Inside a robot's linear actuator, a long ball screw turns within a hollow steel rod that slides over it. The screw's free end needs steadying so that it can't whip against the rod.

The rod's bore is 41 mm, drawn and not ground, and closed at its far end. The screw ends in a journal 19.96 mm in diameter and 25 mm long, beyond a 32 mm shoulder. The journal's end has an M8 thread 18 mm deep.

The screw turns at up to 750 rpm while the rod moves at up to 125 mm/s without turning. Air must get past as the rod runs out. Side load is light, and the bore is greased. Three actuators make one robot, and one robot is built a year.

The bush turns with the screw and rubs in the rod, so it is phosphor bronze against steel, turned from bar.

Its outside is 40.6 mm. That leaves 0.2 mm all round in the 41 mm bore: enough for an unground tube, and little enough to catch the screw's end before it whips. The same gap is the air's way past. The rod's bore sweeps 1,320 mm² × 125 mm/s, and the annulus is 25.6 mm², so the air moves at about 6.4 m/s.

A 20 mm bore, 25 mm deep, takes the whole journal. A 5 mm floor with a 9 mm hole lets one M8 screw hold the bush on the end, which makes it 30 mm long. The edges are chamfered 0.5 mm, so that they don't scrape the tube.

The model, in build123d:

```python
"""Tip bush."""

import math
from build123d import *

CLEAR = {4: 4.5, 5: 5.5, 6: 6.6, 8: 9, 10: 11, 12: 13.5, 16: 17.5, 20: 24}
LEAD_IN = 0.5  # chamfer on bores, spigots and shaft ends
RING_FIT = 0.02
TIP_D = 20
TIP_L = 25
ROD_BORE = 41
DOWN = Rot(180, 0, 0)
CUT = Mode.SUBTRACT


def profile(outside, inside=(), edge=LEAD_IN):
    """Half section of a turned piece. A step is (diameter, from, to), or (diameter, diameter, from, to) for a cone; the edges that lead are chamfered."""

    def side(steps, sign):
        steps = [(s[0] / 2, s[-3] / 2, *s[-2:]) for s in steps]
        points = []
        for k, (r0, r1, z0, z1) in enumerate(steps):
            for r, z, way, others in ((r0, z0, 1, steps[:k][::-1]), (r1, z1, -1, steps[k + 1:])):
                leads = r0 == r1 and all(sign * (r - q) > RING_FIT for o in others for q in o[:2])
                step = abs(r - others[0][0]) if others else math.inf
                c = min(step if step < edge + RING_FIT else edge, (z1 - z0) / 3) if leads else 0
                points += [(r - sign * c, z), (r, z + way * c)][::way]
        return points

    start, end = outside[0][-2], outside[-1][-1]
    bore = side(inside, -1) if inside else []
    if not bore or bore[0][1] > start:
        bore = [(0, start), (0, bore[0][1] if bore else end)] + bore
    elif bore[-1][1] < end:
        bore += [(0, bore[-1][1]), (0, end)]
    points = side(outside, 1) + bore[::-1]
    with BuildSketch(Plane.XZ) as section:
        Polygon(*[p for p, q in zip(points, points[1:] + points[:1]) if math.dist(p, q) > 1e-6], align=None)
    return section.sketch


def bore(places, *steps, point=False, chamfer_by=0):
    """A stepped hole under each place. A step is (diameter, depth); point ends it in a 118 degree drill's cone."""
    rim = [(0, 0), (steps[0][0] / 2 + chamfer_by, 0)]
    for (d, depth), top in zip(steps, (chamfer_by, *(s[1] for s in steps))):
        rim += [(d / 2, top), (d / 2, depth)][(top == 0):]
    rim.append((0, steps[-1][1] + point * steps[-1][0] / 2 / math.tan(math.radians(59))))
    cutter = Solid.revolve(Face(Wire.make_polygon([(r, 0, -z) for r, z in rim])), 360, Axis.Z)
    with Locations(*places):
        add(cutter, mode=CUT)


with BuildPart() as bush:
    revolve(profile([(ROD_BORE - 0.4, 0, TIP_L + 5)]), Axis.Z)
    bore([DOWN], (TIP_D, TIP_L), (CLEAR[8], TIP_L + 5), chamfer_by=LEAD_IN)

result = bush.part
```
